Users change a gauge's CR2032 cell, 20 x 3.2 mm, by drawing it out of the side of the case on this part, which also closes the opening against water jets. From the lands that it stops on, in mm: the recess round it is 31.8 x 7.3 and 1.3 deep, with 1.6 countersunk screws, heads 3.0 across, at ±13.3; a gasket, squeezed from 1.25 to 0.9, surrounds a 22.6 x 4.6 opening; the cell's centre lies 12.3 inward. The case is a round of 57.5, cut flat on this side, with its axis 23.1 inward. Inside there is room for 2.3 below the opening's centreline and 2.2 above it, between guides 22.6 apart; a sprung contact, 3 wide, rises from below along the middle and is rooted 3.5 inward, and another presses on the cell's rim at the inner end. The yearly need is 30,000.

Lid and tray are one piece, so two screws free the cell. It is moulded in ABS and drawn along its tongue, so no parting line crosses the face under the gasket. The pocket closes in by 3.1 mm a side toward its mouth, so the mould needs a slide that forms it and leaves upward.

- The plate is 31.5 x 7 x 1.3 mm and ends flush with the case. Its ends follow the case's curve.
- The neck, 22.3 x 4.3 mm, fills the opening with 0.15 mm of play all round.
- The tongue reaches 20.8 mm inward and tapers by 0.5 degrees a side to leave the mould.
- The pocket is 20.2 mm across over a 1.05 mm floor. This leaves only 0.9 mm of wall beside the cell, the price of the narrow opening.
- A slot of 5.0 to 5.4 mm, open at the inner end, lets the tray pass over the lower contact. The pocket is also open there, 14 mm wide, for the contact on the rim.
- A nick, 10 x 3.2 x 0.8 mm, gives a fingernail hold.

CAD program (CadQuery, mm):

```python
"""Cell tray. Its origin is the middle of the plate's inner face. Neck and tongue taper; the floor stays level, so their tops fall by twice the draft."""

from math import radians, tan
import cadquery as cq

CASE_D = 57.5
DOOR_H = 7
DOOR_T = 1.3
DOOR_R = 0.6
DOOR_SEAT_Y = 22.2  # floor of the recess, under the gasket, from the case's axis
GASKET_GAP = 0.9
DOOR_Y = DOOR_SEAT_Y + GASKET_GAP
DOOR_SINK_D = 3.4
DOOR_SCREW_D = 1.6
TRAY_L = 31.5
TRAY_SCREW_X = 13.3
TRAY_W, TRAY_H, TRAY_FLOOR, TRAY_RIM = 22.3, 4.3, 1.05, 2.85
TRAY_NECK, TRAY_REACH, TRAY_MOUTH, TRAY_DRAFT, CELL_PLAY = 1.8, 20.8, 14, 0.5, 0.1
NAIL_L, NAIL_W, NAIL_DEPTH = 10, 3.2, 0.8  # the tray's nail nick; the gate's stub lies sunk in it
CELL_D = 20
CELL_Y = 10.8
POCKET_D, POCKET_Y, POCKET_Z = CELL_D + 2 * CELL_PLAY, CELL_Y - DOOR_Y - CELL_PLAY, TRAY_FLOOR - TRAY_H / 2
FOOT_W = 3
ON_BASE = (True, True, False)


def door_plate(length, screw_x):
    return (
        cq.Workplane("XY")
        .box(length, DOOR_H, DOOR_T, centered=ON_BASE)
        .edges("|Z").fillet(DOOR_R)
        .faces(">Z").edges().fillet(0.2)
        .faces(">Z").workplane(origin=(0, 0, DOOR_T))
        .pushPoints([(-screw_x, 0), (screw_x, 0)])
        .cskHole(DOOR_SCREW_D + 0.2, DOOR_SINK_D, 90)
    )


top, rim, fall = TRAY_H / 2, TRAY_RIM - TRAY_H / 2, tan(radians(2 * TRAY_DRAFT))
narrowing = TRAY_REACH * tan(radians(TRAY_DRAFT))  # of each side, over the reach

tongue = (
    cq.Workplane("XY", origin=(0, 0, -top))
    .polyline([
        (-TRAY_W / 2, 0), (TRAY_W / 2, 0),
        (TRAY_W / 2 - narrowing, -TRAY_REACH), (-TRAY_W / 2 + narrowing, -TRAY_REACH),
    ])
    .close()
    .extrude(TRAY_H)
    .edges("|Z and <Y").chamfer(3)
)

# way for the minus contact
way_w, way_y = FOOT_W + 2.4, -TRAY_NECK - 1
contact_way = (
    cq.Workplane("XY", origin=(0, 0, -top))
    .polyline([
        (-way_w / 2, way_y - TRAY_REACH), (way_w / 2, way_y - TRAY_REACH),
        (way_w / 2 - narrowing, way_y), (-way_w / 2 + narrowing, way_y),
    ])
    .close()
    .extrude(TRAY_H)
)

side = (
    cq.Workplane("YZ")
    .polyline([
        (0, -top), (0, top), (-TRAY_NECK, top - fall * TRAY_NECK), (-TRAY_NECK, rim),
        (-TRAY_REACH, rim - fall * (TRAY_REACH - TRAY_NECK)), (-TRAY_REACH, -top),
    ])
    .close()
    .extrude(TRAY_W, both=True)
)

# the cell's pocket, open toward the plus contact
pocket = cq.Workplane(
    obj=cq.Solid.makeCone(
        POCKET_D / 2, POCKET_D / 2 + fall * TRAY_H, TRAY_H, pnt=cq.Vector(0, POCKET_Y, POCKET_Z)
    )
)
mouth = cq.Workplane("XY", origin=(0, POCKET_Y - CELL_D / 2, POCKET_Z)).box(
    TRAY_MOUTH, CELL_D, TRAY_H, centered=ON_BASE
)

plate = door_plate(TRAY_L, TRAY_SCREW_X).rotate((0, 0, 0), (1, 0, 0), -90)
nail_nick = cq.Workplane("XY", origin=(0, DOOR_T, 0)).box(NAIL_L, 2 * NAIL_DEPTH, NAIL_W)

# the plate's ends follow the case
case = cq.Workplane("XY", origin=(0, -DOOR_Y, 0)).circle(CASE_D / 2).extrude(DOOR_H, both=True)

result = (
    tongue.cut(contact_way)
    .intersect(side)
    .cut(pocket)
    .cut(mouth)
    .union(plate)
    .cut(nail_nick)
    .intersect(case)
)
```
